Chassis of a small indoor radio-controlled car; 500 a year. Datum: centre of the floor's top, x forward, y left, z up, in mm.

- Four gearmotors, Ø25, axes at x ±77, z 16.5. Faces at y ±92 look outward, each with a Ø7 boss and two M3 holes 17 apart, level.
- Beyond y ±83, stay within 25 of the axle: the wheel turns there.
- A wheel knock is 150 N upward at y ±102.
- M3 fixings for boards, undersides at z 6.1: (±34, 7.5), (±34, 51.5), (±43, ±24.5), (±63.5, ±24.5). Battery: (±43, -33).
- Cover: ends inside x ±97.6, lips resting at y ±68 to ±72, deck underside z 33.7. M3 screws from below at (±90.6, ±20.5); locating tabs 22 x 1.2 at x ±88.5.
- Switch (19.2 x 12.9 opening) and M8 charging socket behind a cover window, x ±25, z 9 to 25, at y 65.
- 2.44 GHz aerial above (55, 43) needs a way out downward.
- Nothing below z -14.

One sheet can carry everything if the motor mounts are folded from it. I use 1.9 mm 5052-H32, which folds without cracking, and a turret press that also forms beads, so 500 a year need no blanking die.

A 26 mm tongue runs out under each gearbox and turns up as a round-topped ear with a 7.2 mm pilot hole. Its lower corners stay 22.5 mm from the axle. Flat, the tongue would see 150 × 34.5/15.6 = 330 N/mm² where it leaves the body, so a bead 3.7 mm high runs across the car under each axle. The gearbox clears it by 0.3 mm. The flat strip past the bead's end remains the weak place, at about 170 N/mm².

Side flanges, 9.5 mm deep, stiffen the long edges. A 52 mm panel folds up on the left for switch and socket, and its top edge stops 0.2 mm under the deck to prop it. The 62 x 14 mm slot is half a wave long.

The part in build123d (millimetres):

```python
"""Base. A floor with side flanges folded down, and four ears and the switch panel folded up; its underside is z = 0."""

from math import pi
from build123d import *

SIDES = (-1, 1)
WHEELBASE = 154
AXLE_Z = 42.5
MOTOR_FACE_Y = 92
FACE_HOLES = 17
BASE_TOP, BASE_W, BASE_DEPTH = 26, 147, 9.5
BASE_L, BASE_END_Y, BASE_T, BASE_BEND_R, RELIEF_W = 194, 66, 1.9, 1.9, 3
BASE_UNDER, BASE_FOLD_R = BASE_TOP - BASE_T, BASE_BEND_R + BASE_T
CLINCH_HOLE_D = 4.2
M3_CLEAR_D = 3.4
EAR_W, PILOT_D, EAR_Z = 26, 7.2, AXLE_Z - BASE_UNDER
AXLE_BEAD_W, AXLE_BEAD_L, AXLE_BEAD_H, AXLE_BEAD_R = 8, 161, 3.7, 3
PANEL_Y, PANEL_W, PANEL_GAP, SWITCH_X, SWITCH_HOLE, JACK_X, JACK_HOLE_D = 58.5, 52, 0.2, -12, (19.2, 12.9), 12.5, 8.2
RADIO_SLOT, RADIO_SLOT_AT = (62, 14), (33, 38)
COVER_T = 0.76
SIDE_BEND_R, SIDE_K, END_BEND_R, END_K = 1.7, 0.43, COVER_T, 0.38
PERF_PITCH = 6.3
PERF_ROW = 5.45
PERF_COL = PERF_PITCH / 2
DECK_COLS = 31
DECK_ROWS = 12
FLAP_ROWS = 6
END_FOLD = DECK_COLS * PERF_COL
SIDE_FOLD, LIP_FOLD, LIP_EDGE = (n * PERF_ROW for n in (DECK_ROWS, DECK_ROWS + FLAP_ROWS, DECK_ROWS + FLAP_ROWS + 1))
SIDE_HALF, END_HALF = (pi / 4 * (r + k * COVER_T) for r, k in ((SIDE_BEND_R, SIDE_K), (END_BEND_R, END_K)))  # half a fold, in the flat
FOLD_R = SIDE_BEND_R + COVER_T
DECK_X = END_FOLD - END_HALF
FLAP_STRAIGHT = LIP_FOLD - SIDE_FOLD - 2 * SIDE_HALF
DECK_TOP = BASE_TOP + FLAP_STRAIGHT + 2 * FOLD_R
SKIRT_INSIDE = DECK_X + END_BEND_R
PORT_Z, PANEL_TOP = (BASE_TOP + DECK_TOP) / 2, DECK_TOP - COVER_T - PANEL_GAP
BRACKET_T = 1.21
BRACKET_HOLE_X = 7
BRACKET_HOLE_Y = 20.5
TAB_X = 8.5
TAB_W = 22
TAB_SLOT, TAB_PLAY = (3, TAB_W + 0.6), 0.6
HOLDER_Y = -33
HOLDER_SCREW_X = 43
DRIVER_X = 61.5
DRIVER_HOLE_X = (-18.5, 2)
DRIVER_HOLE_Y = 24.5
CONTROL_Y = 29.5
CONTROL_HOLES = (68, 44)


def grid(size):
    return [(sx * size[0] / 2, sy * size[1] / 2) for sx in SIDES for sy in SIDES]


HOLDER_NUTS = [(k * HOLDER_SCREW_X, HOLDER_Y) for k in SIDES]
DRIVER_HOLES = [(x, k * DRIVER_HOLE_Y) for x in DRIVER_HOLE_X for k in SIDES]
STANDOFFS = [(x, CONTROL_Y + y) for x, y in grid(CONTROL_HOLES)] + [(k * (DRIVER_X + x), y) for k in SIDES for x, y in DRIVER_HOLES]
COVER_SCREWS = grid((2 * (SKIRT_INSIDE - BRACKET_HOLE_X), 2 * BRACKET_HOLE_Y))
TAB_SLOTS = [(k * (SKIRT_INSIDE - TAB_X - BRACKET_T - TAB_PLAY + TAB_SLOT[0] / 2), 0) for k in SIDES]
BASE_HOLES = HOLDER_NUTS + STANDOFFS + COVER_SCREWS


def make_flange(width, height, t=BASE_T, radius=BASE_BEND_R):
    """A square fold, upward, of sheet that lies on z = 0 and ends at y = 0."""
    outer = radius + t
    with BuildPart() as flange:
        with BuildSketch(Plane.YZ):
            with BuildLine():
                RadiusArc((0, 0), (outer, outer), -outer)
                Polyline((outer, outer), (outer, height), (radius, height), (radius, outer))
                RadiusArc((radius, outer), (0, t), radius)
                Line((0, t), (0, 0))
            make_face()
        extrude(amount=width / 2, both=True)
    return flange.part


def make_ear():
    """The gearbox's bush is its pilot."""
    with BuildPart() as ear:
        add(make_flange(EAR_W, EAR_Z))
        face = Plane.XZ.offset(-BASE_FOLD_R)
        with BuildSketch(face):
            with Locations((0, EAR_Z)):
                Circle(EAR_W / 2)
        extrude(amount=BASE_T)
        with BuildSketch(face):
            with Locations((0, EAR_Z)):
                Circle(PILOT_D / 2)
                with GridLocations(FACE_HOLES, 1, 2, 1):
                    Circle(M3_CLEAR_D / 2)
        extrude(amount=BASE_T, mode=Mode.SUBTRACT)
    return ear.part


def make_switch_panel():
    with BuildPart() as wall:
        add(make_flange(PANEL_W, PANEL_TOP - BASE_UNDER))
        with BuildSketch(Plane.XZ.offset(-BASE_FOLD_R)):
            with Locations((SWITCH_X, PORT_Z - BASE_UNDER)):
                Rectangle(*SWITCH_HOLE)
            with Locations((JACK_X, PORT_Z - BASE_UNDER)):
                Circle(JACK_HOLE_D / 2)
        extrude(amount=BASE_T, mode=Mode.SUBTRACT)
    return wall.part


def make_axle_bead():
    """The form of the bead's upper side, with its walls at 45 degrees."""
    with BuildPart() as bead:
        for z, spread in ((0, AXLE_BEAD_H), (AXLE_BEAD_H, 0)):
            with BuildSketch(Plane.XY.offset(z)):
                RectangleRounded(AXLE_BEAD_W + 2 * spread, AXLE_BEAD_L + 2 * spread, AXLE_BEAD_R + spread)
        loft(ruled=True)
    return bead.part


SIDE_START, EAR_START, PANEL_START = BASE_W / 2 - BASE_FOLD_R, MOTOR_FACE_Y - BASE_BEND_R, PANEL_Y - BASE_FOLD_R
FLANGE_X, PANEL_NOTCH_X, PANEL_RELIEF_Y = (WHEELBASE - EAR_W) / 2 - RELIEF_W, PANEL_W / 2 + RELIEF_W, PANEL_START - RELIEF_W
LEFT_FLANGES = [(k * (FLANGE_X + PANEL_NOTCH_X) / 2, FLANGE_X - PANEL_NOTCH_X) for k in SIDES]

t, cut, axles = BASE_T, BASE_W / 2, [(k * WHEELBASE / 2, 0) for k in SIDES]
outward = (Align.CENTER, Align.MIN)
ear, bead = make_ear(), make_axle_bead()
with BuildPart() as base:
    with BuildSketch():
        Rectangle(BASE_L, 2 * EAR_START)
        # Corners, the gaps between the tongues, and the reliefs beside the flanges and the panel
        with GridLocations(WHEELBASE + EAR_W + cut, 2 * BASE_END_Y + cut, 2, 2):
            RectangleRounded(cut, cut, RELIEF_W / 2, mode=Mode.SUBTRACT)
        with GridLocations(1, 2 * SIDE_START + cut, 1, 2):
            Rectangle(WHEELBASE - EAR_W, cut, mode=Mode.SUBTRACT)
        with GridLocations(2 * FLANGE_X + RELIEF_W, 2 * BASE_END_Y + cut, 2, 2):
            SlotOverall(cut, RELIEF_W, rotation=90, mode=Mode.SUBTRACT)
        with Locations((0, PANEL_START)):
            Rectangle(2 * PANEL_NOTCH_X, cut, align=outward, mode=Mode.SUBTRACT)
        with Locations(*[(k * (PANEL_W + RELIEF_W) / 2, PANEL_RELIEF_Y + cut / 2) for k in SIDES]):
            SlotOverall(cut, RELIEF_W, rotation=90, mode=Mode.SUBTRACT)
        with Locations(*BASE_HOLES):
            Circle(CLINCH_HOLE_D / 2, mode=Mode.SUBTRACT)
        with Locations(*TAB_SLOTS):
            Rectangle(*TAB_SLOT, mode=Mode.SUBTRACT)
        with Locations(RADIO_SLOT_AT):
            SlotOverall(*RADIO_SLOT, mode=Mode.SUBTRACT)
    extrude(amount=t)
    with Locations(*axles):
        with Locations((0, 0, t)):
            add(bead)
        add(bead, mode=Mode.SUBTRACT)
        with PolarLocations(0, 2), Locations((0, EAR_START)):
            add(ear)
    with Locations((0, PANEL_START)):
        add(make_switch_panel())
    with Locations(Pos(0, -SIDE_START, t) * Rot(180, 0, 0)):
        add(make_flange(2 * FLANGE_X, BASE_DEPTH))
    for x, length in LEFT_FLANGES:
        with Locations(Pos(x, SIDE_START, t) * Rot(0, 180, 0)):
            add(make_flange(length, BASE_DEPTH))

result = base.part
```
